Two 2 mm deck plates of a small aircraft stand 22 mm apart, and this piece joins them. Some copies also serve as the pivot on which an arm folds.

- Plates have 3.2 mm holes for M3 screws, which reach 4 mm past each plate.
- On pivots, a nylon socket with a 5.1 mm bore, 21.6 mm long, turns by hand at every packing.
- Most other copies are pressed into plastic clips with 4.9 mm bores.
- Pull along its axis in flight: up to 120 N.
- A magnetic compass sits about 40 mm from the nearest copies.
- Screws are undone whenever an arm is changed.
- Outdoor use, with damp and dust.
- 3,300 a year.

The bores settle the outside at 5 mm: it turns in 5.1 and grips in 4.9. What remains is the material and the threads.

Steel would disturb the compass. Aluminium would save about 37 g over a set of 22, but its threads wear sooner under repeated screwing. Free-cutting brass turns fast, resists damp and runs well in nylon, so I accept the weight.

Each piece is turned from drawn bar to 22 mm. A 2.5 mm hole runs right through, so one drilling serves both ends and chips can leave. M3 threads go 6.5 mm deep, 2.5 mm more than the screws reach. The wall outside the thread is 1 mm. Its section of 12.6 mm² carries 120 N at under 10 MPa. Chamfers of 0.3 mm lead the post into the clips.

The part in OpenSCAD (millimetres):

```openscad
// Frame post.

$fn = 96;

M3 = 3;
TAP_DRILL = 2.5;  // for M3
GAP = 22;  // between the plates
POST_D = 5;
POST_TAP = 6.5;
POST_CHAMFER = 0.3;
eps = 0.01;

module chamfered_rod(d, length, c) {
    rotate_extrude()
        polygon([
            [0, 0],
            [d / 2 - c, 0],
            [d / 2, c],
            [d / 2, length - c],
            [d / 2 - c, length],
            [0, length]
        ]);
}

module post(d, length, thread, depth) {
    difference() {
        chamfered_rod(d, length, POST_CHAMFER);
        translate([0, 0, -eps])
            cylinder(d = thread, h = depth + eps);
        translate([0, 0, length - depth])
            cylinder(d = thread, h = depth + eps);
        translate([0, 0, -2 * eps])
            cylinder(d = TAP_DRILL, h = length + 4 * eps);
    }
}

post(POST_D, GAP, M3, POST_TAP);
```
